On each flank of a small quadcopter, a rail has to hold walls off two propellers. Datum: midway between the two propeller axes, x outward, mm.

- Propellers are 75 across, with axes at (0, ±45). Their tips pass less than 1 mm below the level of the rail's underside.
- The rail lies on a flat guard plate and is held by one M2 screw with a 5 mm washer at each end, at (22.5, ±82.5).
- A 0.2 kg craft drifts into a wall or post at 0.5 m/s and may strike anywhere along the rail. The rail must neither touch a blade nor stay bent.
- The craft has to fit in a 250 mm circle centred at (-45, 0).
- 600 a year, used in dusty indoor air.

With blades turning just inside the rail, stiffness for little width decides the material. I use 1.6 mm 7075-T6 sheet, routed and anodised black.

The rail is 3.3 mm wide. It runs straight between the propellers and follows an arc round each one, so its inner edge stays at least 3.6 mm from the tips. The arcs lead in to 5.2 mm eyes at the two screws, with 2.4 mm blends where they join.

Taken as a straight beam over the 165 mm between screws, it has a stiffness of 7.4 N/mm beside a propeller. The bump carries 25 N mm, so the rail moves √(2 x 25 / 7.4) = 2.6 mm and misses the blade. The force is 19 N and the stress about 190 MPa, well under the alloy's yield of about 480 MPa. Flexing of the plates that hold it uses some of the remaining 1 mm, so a bump test is needed.

CAD program (build123d, mm):

```python
"""Side rail."""

from math import cos, radians, sin
from build123d import *

SIDES = (1, -1)
M2_CLEAR = 2.2
CHASSIS_T = 1.6
MOTOR_XY = 45
GUARD_R, CORNER_R, CORNER_ANGLE, RAIL_W, EYE_R = 42.8, 43.7, 59, 3.3, 2.6
CORNER = (MOTOR_XY + CORNER_R * cos(radians(CORNER_ANGLE)), MOTOR_XY + CORNER_R * sin(radians(CORNER_ANGLE)))
BLEND_R = 1.2


def sharp_corners(face):
    """The vertices of the outer edge at which it changes direction."""
    edges = face.outer_wire().order_edges()
    return [face.vertices().sort_by_distance(a @ 1)[0] for a, b in zip(edges, [*edges[1:], edges[0]]) if (a % 1).get_angle(b % 0) > 3]


eyes = [(CORNER[0] - MOTOR_XY, sy * CORNER[1]) for sy in SIDES]
with BuildPart() as part:
    with BuildSketch() as plan:
        with Locations((GUARD_R, 0)):
            Rectangle(RAIL_W, 2 * MOTOR_XY)
        for sy in SIDES:
            with BuildLine(mode=Mode.PRIVATE) as bow:
                CenterArc((0, sy * MOTOR_XY), GUARD_R, min(0, sy * CORNER_ANGLE), CORNER_ANGLE)
            SlotArc(bow.edge(), RAIL_W)
        with Locations(*eyes):
            Circle(EYE_R)
        fillet(sharp_corners(plan.face()), 2 * BLEND_R)
    extrude(amount=CHASSIS_T)
    with Locations(*eyes):
        Hole(M2_CLEAR / 2)

result = part.part
```
